The fitter holds a hot pipe welder by this part, often with damp or dusty hands. It covers a steel tube, 20 mm outside, that stands 89 mm out of the back of a steel control box. Datum: the box's back face, on the tube's axis. A 26 mm hole surrounds the tube there, and a weld bead at its foot reaches 1.5 mm out along the tube and 1.5 mm off it.

The mains cord, 6.4 mm thick and rubber sheathed, leaves through the tube's far end on the axis and is bent every way in use. The hand must not slide forward to the box, nor off the end. It carries up to 150 N downward and must feel no hotter than 60 °C. It should stay on without glue or screws. We need 50,000 a year.

Staying on without fasteners calls for a stretchy material, so the grip is moulded in TPE with a 19 mm bore for the 20 mm tube. The 5 % stretch holds it. The outside is 25 mm, which leaves a soft wall of nearly 3 mm between hand and steel.

A 35 mm flange, 4 mm thick, lies against the box. It stops the hand and covers the 26 mm hole. A 32 mm rim keeps the hand from slipping off behind. The bore opens by 2.5 mm at the box to clear the weld bead.

The grip is 102 mm long and closes over the tube's end with an 11 mm floor. Its 6 mm hole hugs the cord and ends in a bell mouth of 10 mm radius, as a cord that is bent every way needs 1.5 times its thickness, 9.6 mm. A 3 mm floor would make the grip, and the tool, 8 mm shorter, but it has room for a radius of 3 mm at most, which bends the cord too sharply. The mouth opens to 26 mm, and the rim leaves 3 mm round it.

For hold there are 27 ribbed pockets, 0.6 mm deep, and a band of small pits. They are shallow enough for the soft material to strip from a two-part mould.

CAD program (FreeCAD, mm):

```python
"""Grip."""

import math

import FreeCAD as App
import Part
from FreeCAD import Vector

TUBE_D = 20
GRIP_D, GRIP_L, GRIP_END = 25, 102, 11  # the end has room for the cord's bell mouth
GRIP_FIT, WELD_ROOM = 1, 2.5
GUARD_D, GUARD_T, BUTT_D, BUTT_T = 35, 4, 32, 3.5
POCKET_L, POCKET_W, POCKET_DEPTH, POCKET_Z, POCKET_PITCH, POCKETS_ALONG, POCKETS_ROUND = 20, 5.8, 0.6, 30, 23.5, 3, 9
PIT, PIT_DEPTH, PIT_Z, PIT_PITCH, PITS_ALONG, PITS_ROUND = 1.2, 0.5, 8.5, 2.2, 5, 36
HATCH_W, HATCH_H, HATCH_PITCH, HATCH_ANGLE, HATCHES = 0.9, 0.15, 1.8, 30, 9  # slanted ribs on the pockets' floors
CORD_HOLE = 6
CORD_MOUTH_R = 10  # at least 1.5 times the 6.4 mm cord

ORIGIN, X, Z = Vector(0, 0, 0), Vector(1, 0, 0), Vector(0, 0, 1)


def rounded_outline(corners):
    """Face from corners (x, y, radius), upright in the XZ plane."""
    points = [Vector(x, 0, y) for x, y, r in corners]
    ends, arcs = [], []
    for i, (x, y, r) in enumerate(corners):
        p = points[i]
        if not r:
            ends.append((p, p))
            arcs.append(None)
            continue
        back = (points[i - 1] - p).normalize()
        ahead = (points[(i + 1) % len(points)] - p).normalize()
        half = back.getAngle(ahead) / 2
        length = r / math.tan(half)
        start, end = p + back * length, p + ahead * length
        middle = p + (back + ahead).normalize() * (r / math.sin(half) - r)
        ends.append((start, end))
        arcs.append(Part.Arc(start, middle, end).toShape())
    edges = []
    for i, arc in enumerate(arcs):
        edges.append(Part.LineSegment(ends[i - 1][1], ends[i][0]).toShape())
        if arc:
            edges.append(arc)
    return Part.Face(Part.Wire(edges))


def turned(section):
    return rounded_outline(section).revolve(ORIGIN, Z, 360)


def pocket_core(radius):
    """Cylinder about z, centred on z = 0, with its seam away from the pocket."""
    return Part.makeCylinder(radius, GRIP_L, Vector(0, 0, -GRIP_L / 2)).rotated(ORIGIN, Z, 180)


def pocket_slot():
    """Upright slot, extruded from the axis along x."""
    w, h = POCKET_W / 2, (POCKET_L - POCKET_W) / 2
    a, b, c, d = Vector(0, -w, -h), Vector(0, w, -h), Vector(0, w, h), Vector(0, -w, h)
    outline = Part.Wire([
        Part.LineSegment(b, c).toShape(),
        Part.Arc(c, Vector(0, 0, POCKET_L / 2), d).toShape(),
        Part.LineSegment(d, a).toShape(),
        Part.Arc(a, Vector(0, 0, -POCKET_L / 2), b).toShape(),
    ])
    return Part.Face(outline).extrude(Vector(GRIP_D, 0, 0))


def grip_outside():
    """The grip before its bore; z = 0 lies against the box."""
    r = GRIP_D / 2
    grip = turned([(0, 0, 0), (GUARD_D / 2, 0, 1), (GUARD_D / 2, GUARD_T - 1, 1.5), (r, GUARD_T, 2), (r, GRIP_L - BUTT_T - 1, 2),
                   (BUTT_D / 2, GRIP_L - BUTT_T, 1.5), (BUTT_D / 2, GRIP_L, 1.5), (0, GRIP_L, 0)])

    rib = Part.makeBox(GRIP_D, 2 * POCKET_W, HATCH_W, Vector(0, -POCKET_W, -HATCH_W / 2)).rotated(ORIGIN, X, HATCH_ANGLE)
    rib_core = pocket_core(r - POCKET_DEPTH + HATCH_H)
    ribs = [rib.translated(Vector(0, 0, (i - (HATCHES - 1) / 2) * HATCH_PITCH)).common(rib_core) for i in range(HATCHES)]
    pocket = pocket_slot().cut(pocket_core(r - POCKET_DEPTH)).cut(ribs)
    pit = Part.makeBox(2 * PIT_DEPTH, PIT, PIT, Vector(r - PIT_DEPTH, -PIT / 2, -PIT / 2))

    pockets = [pocket.translated(Vector(0, 0, POCKET_Z + i * POCKET_PITCH)).rotated(ORIGIN, Z, j * 360 / POCKETS_ROUND)
               for i in range(POCKETS_ALONG) for j in range(POCKETS_ROUND)]
    pits = [pit.translated(Vector(0, 0, PIT_Z + i * PIT_PITCH)).rotated(ORIGIN, Z, (j + 0.5) * 360 / PITS_ROUND)
            for i in range(PITS_ALONG) for j in range(PITS_ROUND)]
    return grip.cut(pockets).cut(pits)


def grip_bore():
    """The tube's seat and the cord's bell mouth; it runs 1 past the grip's end."""
    r, floor, mouth = (TUBE_D - GRIP_FIT) / 2, GRIP_L - GRIP_END, CORD_HOLE / 2 + CORD_MOUTH_R + 1
    return turned([(0, 0, 0), (r + WELD_ROOM, 0, 0), (r, WELD_ROOM, 0), (r, floor, 0.5), (CORD_HOLE / 2, floor, 0), (CORD_HOLE / 2, GRIP_L, CORD_MOUTH_R),
                   (mouth, GRIP_L, 0), (mouth, GRIP_L + 1, 0), (0, GRIP_L + 1, 0)])


result = grip_outside().cut(grip_bore())
Part.show(result)
```
